We need the side wall of a linear motor's housing, two to a housing and 1,600 a year. It ties the motor to the deck above and carries a power pickup on its outside.

Datum: the inner face, mid-length, at the level of the armature's face. The cover of the rail's magnets runs 1.8 mm below that level.
- Deck: underside at z 103, 134 long, reaching 7.5 out from the inner face. M3 countersunk screws come down at x ±19 and ±57, 3 out from the inner face, and reach 6 below the deck.
- Motor plate: 8 thick, its edge against the inner face at z 41, with M4 threads at x 0 and ±32.
- Pickup: flat back on the outer face from z 1.5 to 82.5, with holes for M4 at x ±62, z 7 and 74.

At worst each wall takes 90 N of thrust along x and 125 N toward the magnets, both at z 0, the latter 14 mm off mid-length. Clean room air, wiped with alcohol.

This wall is a flat plate, 134 × 103 × 6 mm, milled from 6061. Screwed flat plates make the housing without a casting or a block milled hollow.

Thickness follows from the screws. The M3 threads for the deck enter the top edge, where 6 mm leaves 1.5 mm of metal on each side of them. The pickup's M4 threads go right through and so get 6 mm of length.

The pickup's back covers the three screws into the motor plate, so these are countersunk from outside. Their M4 seats are 2.2 mm deep and leave 3.8 mm of wall under them.

Thrust at the lower edge tries to rock the plate under the deck. The outer deck screws stand 114 mm apart, so even alone each takes at most 90 N × 103 mm / 114 mm = 81 N from it. The magnets pull 14 mm off mid-length, so the nearer of these screws takes 125 N × 71 mm / 114 mm = 78 N on top, about 159 N in all.

Every hole has a partner at equal distance from mid-length, or lies on it. The same plate, turned half round, therefore fits the other side, and the shop makes one part instead of a left and a right.

CAD program (CadQuery, mm):

```python
"""Side plate. Origin in the middle of the inner face's lower edge; the outer face looks to +y."""

import cadquery as cq

PITCH = {2: 0.4, 3: 0.5, 4: 0.7, 5: 0.8, 6: 1, 8: 1.25}
CLEAR = {2: 2.2, 3: 3.4, 4: 4.5, 5: 5.5, 6: 6.6, 8: 9}
HOUSING_L = 134
SIDE_T = 6
DECK_Z = 104
DECK_SCREW_X = (19, 57)
ARMATURE_Z = 1
FRAME_Z = 25
FRAME_T = 13
MOTOR_PLATE_Z, MOTOR_PLATE_T, MOTOR_PLATE_SCREW_X = FRAME_Z + FRAME_T, 8, (-32, 0, 32)
SHIELD_SCREW_X, SHIELD_SCREW_Z = 62, (8, 75)


def pm(*values):
    """Each value with both signs."""
    return [sign * v for v in values for sign in (-1, 1)]


def tapped(body, points, d, depth):
    """Blind threads, drilled three pitches deeper."""
    body = body.pushPoints(points).hole(d, depth)
    return body.pushPoints(points).hole(d - PITCH[d], depth + 3 * PITCH[d])


def countersunk(body, points, d):
    """Seats for ISO 10642 heads."""
    return body.pushPoints(points).cskHole(CLEAR[d], 2 * 1.12 * d, 90)


height = DECK_Z - ARMATURE_Z
top = cq.Workplane("XY", origin=(0, SIDE_T / 2, height))
outer = cq.Workplane("ZX", origin=(0, SIDE_T, 0))  # local x is z, local y is x

part = (
    cq.Workplane("XY", origin=(0, SIDE_T / 2, 0))
    .box(HOUSING_L, SIDE_T, height, centered=(True, True, False))
)
part = tapped(part.copyWorkplane(top), [(x, 0) for x in pm(*DECK_SCREW_X)], 3, 7)

motor_plate_screw_z = MOTOR_PLATE_Z + MOTOR_PLATE_T / 2 - ARMATURE_Z
part = countersunk(part.copyWorkplane(outer), [(motor_plate_screw_z, x) for x in MOTOR_PLATE_SCREW_X], 4)
part = part.pushPoints([(z - ARMATURE_Z, x) for x in pm(SHIELD_SCREW_X) for z in SHIELD_SCREW_Z]).hole(4)

result = part
```
